Please design the hub that joins an apple fork to its drive shaft. The shaft ends in an M6 stub, 8.5 mm long, in front of a flat shoulder of 9.35 mm diameter. The hub carries three steel prongs parallel to the shaft. Each has a 3.9 mm shank and a knurled tail of 4.09 mm, and is pushed in from the shaft side.

Prongs and hub travel into a coring ring with a 25 mm bore, 5.5 mm long and tilted about 5.6 degrees. Keep at least 1 mm of radial clearance there with the shaft running true. The fruit resists with up to 1.7 N m, normally in the direction that tightens a right-hand thread. On the return stroke the hub's rear face is the stop against a steel lever. It touches fruit and is rinsed. Quantity: 100,000 a year.

I die cast it in zinc, which takes fine detail and a good M6 thread, and nickel plate it against fruit acid. It is 8.5 mm long, so it covers the whole stub.

The ring sets the outside: 21 mm across leaves 2 mm in a straight 25 mm bore and about 1.7 mm once the ring's tilt is counted. Only the prongs need that radius, so three flats, 7.6 mm from the axis, cut away the metal between them and leave three rounded corners.

The prongs sit in those corners on a 6.8 mm radius. Their 4 mm holes then have 1.8 mm of wall toward the M6 thread and at least 1.5 mm outside. They go straight through, so a prong can pass from behind and be pressed home on its tail. Even 0.25 degrees of draft on a core would widen a hole by 0.07 mm over its length and use up most of the 0.09 mm press, so the holes are cored small and reamed to 4 mm. The sides have 1.2 degrees of draft, narrowing toward the fruit. The flat rear face seats on the shaft's shoulder and meets the lever. Cranking backwards with fruit on the prongs would unscrew the hub, so it is tightened against that shoulder with thread-locking compound on the M6 thread.

CAD program (CadQuery, mm):

```python
"""Fork hub."""

import cadquery as cq

STUB_D = 6
STUB_L = 8.5
HUB_D = 21
HUB_FLAT = 7.6
PRONG_R = 6.8
PRONG_D = 4


def hub_casting():
    plan = (
        cq.Sketch()
        # circle seam turned to -x, outside the triangle
        .push([cq.Location(cq.Vector(0, 0, 0), cq.Vector(0, 0, 1), 180)])
        .circle(HUB_D / 2)
        .reset()
        .regularPolygon(2 * HUB_FLAT, 3, angle=-90, mode="i")
        .reset()
        .vertices()
        .fillet(2)
        .reset()
    )
    return cq.Workplane("XY").placeSketch(plan).extrude(STUB_L, taper=1.2)


result = (
    hub_casting()
    .faces(">Z")
    .workplane(origin=(0, 0, 0))
    .hole(STUB_D)
    .faces(">Z")
    .workplane(origin=(0, 0, 0))
    .polarArray(PRONG_R, 0, 360, 3)
    .hole(PRONG_D)
)
```
